Inside the patient's left trainer, under his foot, goes a stiff plate that ties the shoe to the leg of an exoskeleton. We build 50 devices a year.

The datum is the foot's middle, straight below the ankle. A flat steel tongue, 4 thick and 68 wide fore and aft, comes in from the outer side and ends 26 mm past the datum. Its upper face must be level with the plate's, since a thin liner and then the foot lie on it. It has M5 threads 10 mm inward and 22 mm outward, each at 0 and at 24 mm to front and rear.

The shoe leaves 290 mm of length, 85 mm of width at the heel and 100 mm at the forefoot, for a foot of size 42. Height costs fit, above all at the toes.

Worst load: 1000 N at the ball of the foot, 140 mm ahead of the datum, with the ankle against its stop.

The forefoot bends the plate like a cantilever from the tongue, so it should be thick there and thin at the toes. It is a wedge: 12 mm under heel and arch, then falling by 3.3 degrees from 40 mm ahead of the datum to 2.4 mm at the tip.

A groove 4 mm deep lets the tongue in flush. The weak section is at the tongue's front edge, 34 mm ahead, with 8 mm left over a width of 68 mm. The stress there is 1000 × 106 / (68 × 8² / 6) = 146 MPa before any rise at the corner, which has a 2 mm radius. That calls for 7075-T6, milled.

Four countersunk M5 holes from below use the threads at 0 and 24 mm to the rear. None lies near the weak section, and the heads don't press on the shoe.

The outline follows a left foot of size 42, about 265 mm long and 88 mm wide.

The model, in CadQuery:

```python
"""Foot plate left."""

from math import radians, tan
import cadquery as cq

CLEAR = {2: 2.4, 2.5: 2.9, 3: 3.4, 4: 4.5, 5: 5.5, 6: 6.6, 8: 9}  # ISO 273, medium
SLOT_PLAY = 0.4

STIRRUP_T = 4
STIRRUP_W = 68
STIRRUP_REACH = 82
PLATE_T = 12
TONGUE_ROOT = 2
FOOT_SCREWS = [(x, y) for x in (-10, 22) for y in (0, 24)]
RAMP_Y = -40
RAMP_ANGLE = 3.3
PLATE_EDGE = [(5, 58), (-20, 46), (-30, 15), (-32, -40), (-39, -95), (-46, -140), (-38, -185), (-10, -207), (24, -187), (42, -140), (41, -85), (36, -30), (35, 15), (28, 46)]


def countersink(body, points, m):
    """Takes an ISO 10642 head."""
    # The YX plane faces down, with its x along the part's y
    return (
        body.copyWorkplane(cq.Workplane("YX"))
        .pushPoints([(y, x) for x, y in points])
        .cskHole(CLEAR[m], 2 * 1.12 * m, 90)
    )


def under_foot(rise=0):
    """The plate's side view, or with a rise the liner's: level under the heel, and falling to the toes."""
    length, top = PLATE_T / tan(radians(RAMP_ANGLE)) - 1, PLATE_T + rise
    return cq.Workplane("YZ").polyline([(length, 0), (length, top), (RAMP_Y, top), (RAMP_Y - length, top - length * tan(radians(RAMP_ANGLE))), (RAMP_Y - length, 0)]).close()


def make_foot_plate_left():
    slot_low, slot_high = PLATE_T - STIRRUP_T, 2 * PLATE_T
    slot = (
        cq.Workplane("YZ", origin=(0, 0, (slot_low + slot_high) / 2))
        .rect(STIRRUP_W + 2 * TONGUE_ROOT + SLOT_PLAY, slot_high - slot_low)
        .extrude(STIRRUP_REACH, both=True)
        .edges("|X")
        .fillet(TONGUE_ROOT)
    )
    plate = (
        cq.Workplane("XY")
        .spline(PLATE_EDGE, periodic=True, makeWire=True)
        .extrude(PLATE_T)
        .intersect(under_foot().extrude(STIRRUP_REACH, both=True))
        .cut(slot)
    )
    return countersink(plate, FOOT_SCREWS, 5)


result = make_foot_plate_left()
```
